The left rear corner of a tracked vehicle has a compartment outside the hull, and this part forms its rear, top and front. It stands between the hull side and an outer wall, 462 mm apart. The floor's top is the zero height. The compartment is 478 mm long and 449 high, level with the tanks ahead of it. Its front meets the end of a tank shelf whose underside is 87 mm above the floor; below that the space stays open to the front.

A 2.2 kg camera hangs on the rear face, 405 mm out from the hull side, on two M8 screws 147 and 257 mm up. Its cable enters through an M20 × 1.5 gland directly below, 70 mm up. People will stand on top. Expect rain, mud and constant shaking, and a yearly need of 20.

Three walls in a row suggest one strip bent twice. I cut it by laser from 8 mm S355, 462 mm wide, and bend it to a U with 18 mm inner radii. The two upper edges, where rain would stand, then have no seam, and only the side edges and the ends are welded.

The rear wall goes down to the floor. The front wall stops level with the shelf's underside, so the shelf's end butts against it and can be welded.

A 1 kN person in mid-span gives 115 N m. If 200 mm of the top's width carries it, that is 54 MPa, so the plate needs no stiffener.

The 8 mm also gives thread enough for the light camera: two M8 holes and one M20 × 1.5 are tapped straight into it, and nobody has to reach inside with a nut. The holes put the camera on the left, so the right-hand box has them mirrored.

The part in CadQuery (millimetres):

```python
"""Rear box left. x and z are the vehicle's, with +x to the rear: the floor's top lies at z = 1063, and the rear face at x = 3090.
y = 0 is midway between the hull side and the outer wall, and -y points outboard."""

import cadquery as cq

LEFT = -1
PLATE = 8
STERN_X = 3090
SPONSON_Z = 1055
SHELF_Z = 1158
BOX_Z = 1512
SIDE_W = 770
WALL_W = 1232
TANKS_X = (388, 2612)
REAR_CAMERA_AT, CAMERA_LEAD_Z = (1175, 1265), 1133
GLAND_D = 20
BEND_R = 18

REAR_BOX = [
    (STERN_X, SPONSON_Z + PLATE),
    (STERN_X, BOX_Z),
    (TANKS_X[1], BOX_Z),
    (TANKS_X[1], SHELF_Z - PLATE),
    (TANKS_X[1] + PLATE, SHELF_Z - PLATE),
    (TANKS_X[1] + PLATE, BOX_Z - PLATE),
    (STERN_X - PLATE, BOX_Z - PLATE),
    (STERN_X - PLATE, SPONSON_Z + PLATE),
]
side = LEFT

y = side * (REAR_CAMERA_AT[0] - (WALL_W + SIDE_W) / 2)

box = (
    cq.Workplane("XZ")
    .polyline(REAR_BOX)
    .close()
    .extrude((WALL_W - SIDE_W) / 2, both=True)
)
# inner, then outer radius of the two bends
box = box.edges("|Y").edges(">>Z[-2]").fillet(BEND_R)
box = box.edges("|Y").edges(">Z").fillet(BEND_R + PLATE)

box = (
    box.copyWorkplane(cq.Workplane("YZ", origin=(STERN_X, 0, 0)))
    .pushPoints([(y, REAR_CAMERA_AT[1] + way * 55) for way in (-1, 1)])
    .hole(8, PLATE)
    .pushPoints([(y, CAMERA_LEAD_Z)])
    .hole(GLAND_D, PLATE)
)

result = box
```
